Refrigerant boils in the ring-shaped space round a soft serve freezing cylinder, and something has to lead it round the whole wall so that it doesn't run straight from inlet to outlet. The cylinder is 101.6 mm across outside, the jacket round it has a bore of 110.3 mm, and end walls close the space at 8 and 260 mm from the cylinder's mouth. Liquid enters through a 3.2 mm hole at 15 mm and gas leaves through a 10 mm hole at 251 mm; the part must survive welding nearby and years of refrigerant and oil, and 300 are needed each year.

The space is only 4.35 mm deep, and a wire wound into it makes a spiral channel at almost no cost. Machining a groove into the cylinder would need a tube over 4 mm thicker, most of which would be cut away again.

I take 4 mm wire on a mean radius of 52.9 mm. That leaves 0.1 mm to the cylinder and 0.25 mm to the jacket, enough to slide the parts together. Refrigerant will slip past each turn there, and not a little: 0.35 mm along a turn of 332 mm is 116 mm².

The pitch is 22 mm, so the channel is 18 mm wide. Its section, 18 × 4.35 = 78 mm², matches the 10 mm outlet, so neither throttles the other. Ten turns are 220 mm long and fit between the two ports, and they make a channel about 3.3 m long. With 116 mm² of gaps beside its 78 mm², and much the same speed in both, only 78 / 194 = 40% of the flow keeps to the channel, so the refrigerant travels about 1.3 m on average. That is still four times round the wall, so the clearance can stay.

Stainless 304 is the natural choice beside a stainless cylinder, since it can be tacked to it.

The model, in FreeCAD:

```python
"""Cylinder helix. The cylinder's axis is z here, and z = 0 lies 24 mm from its mouth."""

import FreeCAD as App
import Part
from FreeCAD import Vector

WAY = {"+y": Vector(0, 1, 0)}


def coil(wire, radius, pitch, turns):
    """A right-handed coil of round wire about z, beginning on the x axis."""
    path = Part.Wire(Part.makeHelix(pitch, pitch * turns, radius).Edges)
    section = Part.Wire(Part.Circle(Vector(radius, 0, 0), WAY["+y"], wire / 2).toShape())
    return path.makePipeShell([section], True, True)  # solid, Frenet


BARREL_D = 101.6
CYLINDER_HELIX = (4, BARREL_D / 2 + 2.1, 22, 10)  # wire, radius, pitch, turns

helix = coil(*CYLINDER_HELIX)  # leads the refrigerant round the cylinder

result = helix
Part.show(result)
```
